Shoulder and elbow of a robot arm each need a body that holds a bought drive and joins it to the arm's tube. Distances are from the joint's axis, or from mid-width along it.
- Drive: 57 across, 53 long, with six M3 threads on a 50 circle in its front face round a turning output of 35. Two lead sockets in its side, 26 behind the front, face the tube.
- A bearing cap, 55.6 across and 7 thick, closes the drive's back.
- A fork embraces the joint, 66 wide inside. Nothing may stand more than 35 from the axis on the sides away from the tube.
- Tube: octagonal, 44 across with 8 mm corners, wall 1.2, starting 66 from the axis. It is to be bonded, and has two 3.4 holes, 9 from its end, in the opposite flats that face along the joint's axis.
- Fingers must reach the sockets to plug leads in.
- Peak moment 27 N m about the axis. 400 a year.

One bore of 57.1 centres the drive and leaves room for the cap, which is fixed to the drive alone. That calls for a milled block of 6061; the volume is too low for a casting that would need the same boring.

The drum is 61 across and 64 wide, 1 mm clear of the fork on each side. A 4 mm front wall takes six countersunk M3 screws and has a 37 mm opening for the output.

From the drum a neck runs to a hollow octagonal spigot, 18 long and 41.3 across, which leaves 0.15 mm for the epoxy. M3 screws hold the tube while it cures. The neck is open right through from 25 to 61 mm, so finger and thumb can push the plugs home. Flats and threads beside the opening take covers.

The walls left there are the weakest section: 27,000 x 18.5 / 34,500 = 14 MPa, so the opening costs little strength.

The part in CadQuery (millimetres):

```python
"""Joint housing."""

import math
import cadquery as cq

LARGE = (57, 53)
CASE_CIRCLE = 50
HOUSING_WALL = 2
FACE_T = 4
FACE_BORE = 37
CAP_T = 7
COLLAR, NECK_HALF, TUBE, TUBE_CORNER, TUBE_T, SPIGOT_L, SPIGOT_POCKET = 44, 23, 44, 8, 1.2, 18, (16.5, 18.5)  # wall and spigot
NECK_END, SOCKET_BAY, BOND_LINE = 66, (25, 61), 0.15  # where the tube begins, and from where to where the neck is open under its covers
SIDES = (1, -1)
SCREW_D, SCREW_CLEARANCE = 3, 3.4
SCREW_HEAD = 2 * (1.12 * SCREW_D + 0.05)
NECK_THREAD = 7.5
NECK_FILLET = 8.5
LEAD = 0.5
LEAD_HOLE_X = COLLAR - 7.5


def octagon(across, corner):
    a, b = across / 2, across / 2 - corner
    return [(a, -b), (a, b), (b, a), (-b, a), (-a, b), (-a, -b), (-b, -a), (b, -a)]


module = LARGE

half, r = (FACE_T + module[1] + CAP_T) / 2, module[0] / 2 + HOUSING_WALL
bay_x, bay_l = sum(SOCKET_BAY) / 2, SOCKET_BAY[1] - SOCKET_BAY[0]
y, z = SPIGOT_POCKET

# The neck runs into the round housing through a fillet on either side
fillet_z = NECK_HALF + NECK_FILLET
fillet_x = math.sqrt((r + NECK_FILLET) ** 2 - fillet_z**2)
touch_x, touch_z = (c * r / (r + NECK_FILLET) for c in (fillet_x, fillet_z))
neck = (
    cq.Workplane("XZ")
    .moveTo(touch_x, -touch_z)
    .threePointArc((-r, 0), (touch_x, touch_z))
    .tangentArcPoint((fillet_x, NECK_HALF), relative=False)
    .lineTo(COLLAR, NECK_HALF)
    .lineTo(COLLAR, -NECK_HALF)
    .lineTo(fillet_x, -NECK_HALF)
    .tangentArcPoint((touch_x, -touch_z), relative=False)
    .close()
    .extrude(NECK_HALF, both=True)
)
collar = (
    cq.Workplane("YZ", origin=(COLLAR, 0, 0))
    .polyline(octagon(TUBE, TUBE_CORNER))
    .close()
    .extrude(NECK_END - COLLAR)
)

# The spigot that is bonded into an arm tube, hollow for the cables
wall = TUBE_T + BOND_LINE
spigot = (
    cq.Workplane("YZ", origin=(NECK_END, 0, 0))
    .polyline(octagon(TUBE - 2 * wall, TUBE_CORNER - (2 - math.sqrt(2)) * wall))
    .close()
    .extrude(SPIGOT_L)
    .faces(">X")
    .edges()
    .chamfer(0.8)
)
through = NECK_END - SOCKET_BAY[1] + 7
pocket = (
    cq.Workplane("YZ", origin=(NECK_END - through, 0, 0))
    .rect(2 * y, 2 * z)
    .extrude(through + SPIGOT_L)
    .edges("|X")
    .fillet(6.5)
)
tube_taps = (
    cq.Workplane("XZ", origin=(NECK_END + SPIGOT_L / 2, 0, 0))
    .circle(SCREW_D / 2)
    .extrude(TUBE / 2, both=True)
)

# The bore that takes a module from behind, with a lead-in
bore_r = (module[0] + 0.1) / 2
bore = (
    cq.Workplane("XY")
    .polyline([
        (0, half - FACE_T),
        (bore_r, half - FACE_T),
        (bore_r, -half + LEAD),
        (bore_r + LEAD, -half),
        (0, -half),
    ])
    .close()
    .revolve(360, (0, 0, 0), (0, 1, 0))
)

part = (
    cq.Workplane("XZ")
    .circle(r)
    .extrude(half, both=True)
    .union(neck)
    .union(collar)
    .union(spigot)
    .cut(pocket)
    .cut(tube_taps)
    .cut(bore)
)

# The opening and the screws in the wall before the module
face = cq.Workplane(cq.Plane(origin=(0, half, 0), xDir=(1, 0, 0), normal=(0, 1, 0)))
part = (
    part.copyWorkplane(face)
    .pushPoints([(0, 0)])
    .hole(FACE_BORE)
    .polarArray(CASE_CIRCLE / 2, 30, 360, 6)
    .cskHole(SCREW_CLEARANCE, SCREW_HEAD, 90)
)

# Right through a joint's neck: finger and thumb push the plugs straight into the module's sockets
socket_bay = (
    cq.Workplane("XY", origin=(bay_x, 0, 0))
    .rect(bay_l, 2 * y)
    .extrude(NECK_HALF, both=True)
    .edges("|Z")
    .fillet(5.5)
)
part = part.cut(socket_bay)

# Seats and tapped holes for the neck's covers
for s in SIDES:
    cover = (
        cq.Workplane("XY", origin=(bay_x, 0, z * s))
        .rect(bay_l, 2 * NECK_HALF)
        .extrude((NECK_HALF - z) * s)
    )
    taps = (
        cq.Workplane("XY", origin=(LEAD_HOLE_X, 0, z * s))
        .pushPoints([(0, (NECK_HALF + y) / 2 * side) for side in SIDES])
        .circle(SCREW_D / 2)
        .extrude(-NECK_THREAD * s)
    )
    part = part.cut(cover).cut(taps)

result = part
```
